To calibrate its probe, a measuring machine uses a 20 mm sphere on a bought stem. The stem has an M8 thread 10 mm long and a 22 mm shoulder, and the sphere's centre is 68 mm from that shoulder. A steel stand carries it, and the part between stand and stem is wanted here. The stand's top is a flat land, 100 mm long and 62 mm wide. From the land's near end, its centre line and its surface, the sphere's centre must lie 67 mm along, 13 mm to one side and 103 mm up, with the stem leaning 45° away from the near end so that the probe can reach round the sphere. The stand can be drilled right through from below; it is 66 mm high. Probing forces stay under 5 N, but the sphere must not shift between checks. 40 a year.

The stem leans at 45°, so the simplest seat is a 45° face on a solid block. I mill it from C45 and black it. Its stiffness matters, not its strength.

The wedge is 92 mm long, 36 mm wide and 68 mm high, and stands 13 mm off the land's centre line. The stem's seat lies 19 mm along and 55 mm up. The 68 mm stem adds 48 mm in each direction, which puts the sphere at 67 and 103 mm.

The M8 thread is 14 mm deep, square to the slope, and its 6.8 mm core hole runs out through the back. The 22 mm shoulder has flat metal all round it.

Two M6 screws hold the wedge at its ends: one down through the 8 mm toe, one up from below into a 14 mm thread at the heel. A 10 mm radius joins the slope to the toe.

The part in build123d (millimetres):

```python
"""Sphere wedge. The origin lies on the land's surface at its near end, in the middle of the wedge's width, which is 13 to one side of the land's centre line."""

import math
from collections import defaultdict
from build123d import *

DECK_Z, MAT = 892, 3
STAND_X, STAND_Y, STAND_W = 372, 514, 62
STAND_STEP = 18
STAND_H = 66
WEDGE_L, WEDGE_W, WEDGE_H, WEDGE_CREST, WEDGE_TOE = 92, 36, 68, 6, 8
STEM_THREAD = 8
STEM_THREAD_L = 14
HEADS = {
    "ISO4762": {3: (5.5, 3, 2.5), 4: (7, 4, 3), 5: (8.5, 5, 4), 6: (10, 6, 5), 8: (13, 8, 6), 10: (16, 10, 8), 12: (18, 12, 10), 16: (24, 16, 14)},
    "ISO7380": {3: (5.7, 1.65, 2), 4: (7.6, 2.2, 2.5), 5: (9.5, 2.75, 3), 6: (10.5, 3.3, 4)},
}
CAP, BUTTON = HEADS
CLEARANCE = {3: 3.4, 4: 4.5, 5: 5.5, 6: 6.6, 8: 9, 10: 11, 12: 13.5, 16: 17.5}
RIGHT = (1, 0, 0)
UP = (0, 0, 1)
STANDING = (Align.CENTER, Align.CENTER, Align.MIN)
CUT, FLIP = Mode.SUBTRACT, Rot(180, 0, 0)


def facing(point, normal, along=None):
    """A place whose z axis is the normal; on an upright face its y axis points up."""
    along = along or (Vector(UP).cross(Vector(normal)) if normal[0] or normal[1] else RIGHT)
    return Location(Plane(point, x_dir=along, z_dir=normal))


def pair(apart, middle=0):
    return middle - apart / 2, middle + apart / 2


SCREW_PLACES = defaultdict(list)


class Screws:
    """Like screws at one joint. Each mouth lies on the tapped face, z toward the head, which bears grip above it in a counterbore sink deep."""

    def __init__(self, d, length, grip, mouths, sink=0, head=CAP):
        self.d, self.length, self.grip, self.mouths, self.sink, self.head = d, length, grip, mouths, sink, head
        self.sink_d = math.ceil(HEADS[head][d][0] + 1)
        places = SCREW_PLACES[head, d, length]
        self.names = [f"{screw_name(head, d, length)}-{len(places) + k + 1}" for k in range(len(mouths))]
        places += [mouth * Pos(0, 0, grip) for mouth in mouths]


def screw_name(head, d, length):
    return f"{'Cap' if head == CAP else 'Button'} screw M{d}x{length}"


STAND_AT = Pos(STAND_X, STAND_Y, DECK_Z + MAT)
WEDGE_AT = STAND_AT * Pos(STAND_STEP, (WEDGE_W - STAND_W) / 2, STAND_H)
SPHERE_SEAT = WEDGE_AT * facing((WEDGE_CREST + 13, 0, WEDGE_H - 13), (1, 0, 1))
WEDGE_TOE_SCREW = Screws(6, 20, WEDGE_TOE, [WEDGE_AT * Pos(WEDGE_L - 9, 0)])
WEDGE_HEEL_SCREW = Screws(6, 50, 38, [WEDGE_AT * Pos(16, 0) * FLIP], STAND_H - 38)


def disc(d, zs, at=(Pos(),), mode=Mode.ADD):
    with Locations(*[place * Pos(0, 0, zs[0]) for place in at]):
        Cylinder(d / 2, zs[1] - zs[0], align=STANDING, mode=mode)


def prism(points, zs, plane=Plane.XY, r=0, mode=Mode.ADD):
    """A polygon, extruded. R rounds every corner; a third number in a point rounds that one."""
    corners = [tuple(p) for p in points] if isinstance(points[0], tuple) else [(p.X, p.Y) for p in points]
    with BuildSketch(plane.offset(zs[0])) as outline:
        Polygon(*[corner[:2] for corner in corners], align=None)
        if r:
            fillet(outline.vertices(), r)
        for u, v, radius in (corner for corner in corners if len(corner) == 3):
            fillet(outline.vertices().sort_by_distance((u, v))[0], radius)
    extrude(outline.sketch, zs[1] - zs[0], dir=plane.z_dir, mode=mode)


def seen_from(at, places):
    return [at.inverse() * place for place in places]


def clearance_holes(at, *groups):
    for screws in groups:
        mouths = seen_from(at, screws.mouths)
        disc(CLEARANCE[screws.d], (0, screws.grip), mouths, CUT)
        if screws.sink:
            disc(screws.sink_d, (screws.grip, screws.grip + screws.sink), mouths, CUT)


def tapped_holes(at, *groups):
    for screws in groups:
        disc(screws.d, (-thread_depth(screws), 0), seen_from(at, screws.mouths), CUT)


def thread_depth(screws):
    return math.ceil(screws.length - screws.grip + screws.d / 4)


knee = WEDGE_CREST + WEDGE_H - WEDGE_TOE, WEDGE_TOE, 10
with BuildPart() as wedge:
    prism([(0, 0), (WEDGE_L, 0), (WEDGE_L, WEDGE_TOE), knee, (WEDGE_CREST, WEDGE_H), (0, WEDGE_H)], pair(WEDGE_W), Plane.XZ)
    disc(STEM_THREAD, (-STEM_THREAD_L, 0), seen_from(WEDGE_AT, [SPHERE_SEAT]), CUT)
    disc(6.8, (-WEDGE_W, 0), seen_from(WEDGE_AT, [SPHERE_SEAT]), CUT)
    clearance_holes(WEDGE_AT, WEDGE_TOE_SCREW)
    tapped_holes(WEDGE_AT, WEDGE_HEEL_SCREW)

result = wedge.part
```
